The last gear in the pad drive sits on the output shaft and must never slip on it. Take the shaft's shoulder as zero, upward positive.

Above the shoulder the shaft has a knurled seat, 9 mm across, up to 12.9 mm. Just below it lies a bush flange, 16 mm across, with its top at -0.6 mm. Another flange, 11 mm across, hangs at 13.0 mm. The driving pinion has 14 teeth of module 1 with a profile shift of +0.25, stands 27 mm away and runs from -1.1 to 8.0 mm. Its flanks taper by 0.09 mm, thicker at the top. From 8.0 mm up, a 32.4 mm wheel turns on the pinion's axis.

Torque peaks at 2 N m, at 27 rpm, in both directions and in grease. The yearly need is 100,000.

A centre distance of 27 mm with a 14-tooth pinion gives 40 teeth, with a shift of -0.25 to match. The teeth run from -1.1 to 7.6 mm, so the wheel above clears them by 0.4 mm. At 2 N m they carry 100 N, which on 8.7 mm of width and a form factor of 0.35 is about 33 MPa. Acetal takes that at this slow speed and runs well in grease, so the gear is moulded complete.

The flanks taper opposite to the pinion's. That gives the mould its draft, and the pair still bears all across.

The hub is longer than the teeth and uses 12.4 mm of the knurl. There 2 N m makes only 1.3 MPa of mean shear. A recess 16.4 mm across gives room for the lower flange, which stands higher than the underside of the teeth. Grooves 3 mm deep on both faces leave a 2.7 mm web, a 2.8 mm rim and a hub wall of about the same thickness.

CAD program (build123d, mm):

```python
"""Output gear. The shaft's shoulder, the brief's zero, lies at z = 34.6; up is +z."""

import math
from build123d import *

UP = (Align.CENTER, Align.CENTER, Align.MIN)
CUT = Mode.SUBTRACT


def tan(angle):
    return math.tan(math.radians(angle))


def polar(r, angle):
    return r * math.cos(math.radians(angle)), r * math.sin(math.radians(angle))


OUT_M = 1
OUT_TEETH = 40
SHIFT, BACKLASH, ROOT_ROUND = 0.25, 0.08, 0.38   # profile shift of the pinions; thinning of each tooth; its root fillet in modules
TOOTH_DRAFT = 0.045                          # at each face of the last stage; pinion and wheel taper opposite ways, and bear all across
LOW_Z = 33.5
MID_Z = 42.6
END_PLAY = 0.2
KNURL_R, KNURL_Z = 4.5, 34.6                 # the output gear's seat and its shoulder
GEAR_HUB_R, HUB_END_Z, GEAR_RIM_R = 7.2, 47, 15.7
PRESS = 0.04                                 # overlap of the gear's bore with the knurl, on the radius


def rod(r, z0, z1, mode=Mode.ADD):
    with Locations((0, 0, min(z0, z1))):
        Cylinder(r, abs(z1 - z0), align=UP, mode=mode)


def post(r, root, tip, mode=Mode.ADD, draft=1):
    """A boss or cored hole of radius r at its tip, wider toward its root by the draft."""
    wide = r + abs(tip - root) * tan(draft)
    with Locations((0, 0, min(root, tip))):
        Cone(*((wide, r) if tip > root else (r, wide)), abs(tip - root), align=UP, mode=mode)


def bore(r, mouth, floor, lead_in=0.4):
    """A straight hole with a chamfer at its mouth."""
    rod(r, mouth, floor, CUT)
    post(r, mouth, mouth + math.copysign(lead_in, floor - mouth), CUT, 45)


def outline(points, plane=Plane.XY, radius=0):
    """A closed polygon; a third number in a point rounds that corner."""
    with BuildSketch(mode=Mode.PRIVATE) as sketch:
        with BuildLine():
            Polyline([p[:2] for p in points], close=True)
        make_face()
        for x, y, *r in points:
            if r or radius:
                fillet(sketch.vertices().sort_by_distance((x, y, 0))[0], r[0] if r else radius)
    face = sketch.sketch.face()
    return plane * (face if face.normal_at().Z > 0 else -face)


def turned(points, mode=Mode.ADD):
    """Revolves a section of (r, z) points about z."""
    revolve(outline(points, Plane.XZ), Axis.Z, mode=mode)


def teeth(module, count, shift, z, grow=0):
    """The outline of an involute gear of 20 degrees, with a tooth on +x, grown all round."""
    pitch, corner = module * count / 2, ROOT_ROUND * module - grow
    base, tip, root = pitch * math.cos(math.radians(20)), pitch + module * (1 + shift) + grow, pitch - module * (1.25 - shift) + grow

    def involute(r):
        pressure = math.acos(min(base / r, 1))
        return math.tan(pressure) - pressure

    def half(r):
        return math.degrees((module * (math.pi / 2 + 2 * shift * tan(20)) - BACKLASH) / (2 * pitch) + grow / base + involute(pitch) - involute(r))

    foot, step = max(base, root + corner), 360 / count
    toe = half(foot) + math.degrees(corner / root)
    with BuildLine(mode=Mode.PRIVATE) as tooth:
        for side in (-1, 1):
            ThreePointArc(*[polar(r, side * half(r)) for r in (foot, (foot + tip) / 2, tip)])
            if foot > root + corner:
                Line(polar(root + corner, side * half(foot)), polar(foot, side * half(foot)))
            TangentArc(polar(root + corner, side * half(foot)), polar(root, side * toe), tangent=polar(-1, side * half(foot)))
        Line(polar(tip, -half(tip)), polar(tip, half(tip)))
        Line(polar(root, toe), polar(root, step - toe))
    face = Face(Wire([edge.rotate(Axis.Z, k * step) for k in range(count) for edge in tooth.edges()]))
    return Pos(0, 0, z) * (face if face.normal_at().Z > 0 else -face)


def relief(inner, outer, face, floor):
    """Cores a wheel between its hub and its rim."""
    turned([(inner, face), (outer, face), (outer - 0.2, floor), (inner + 0.2, floor)], CUT)


top = MID_Z - 2 * END_PLAY
with BuildPart() as part:
    loft([teeth(OUT_M, OUT_TEETH, -SHIFT, LOW_Z, TOOTH_DRAFT), teeth(OUT_M, OUT_TEETH, -SHIFT, top, -TOOTH_DRAFT)], ruled=True)
    relief(GEAR_HUB_R, GEAR_RIM_R, LOW_Z, LOW_Z + 3)
    relief(GEAR_HUB_R, GEAR_RIM_R, top, top - 3)
    rod(GEAR_HUB_R + 1, LOW_Z, KNURL_Z, CUT)   # room for the lower bush's flange
    post(GEAR_HUB_R - (HUB_END_Z - top) * tan(1), top, HUB_END_Z)
    bore(KNURL_R - PRESS, KNURL_Z, HUB_END_Z, 0.3)

result = part.part
```
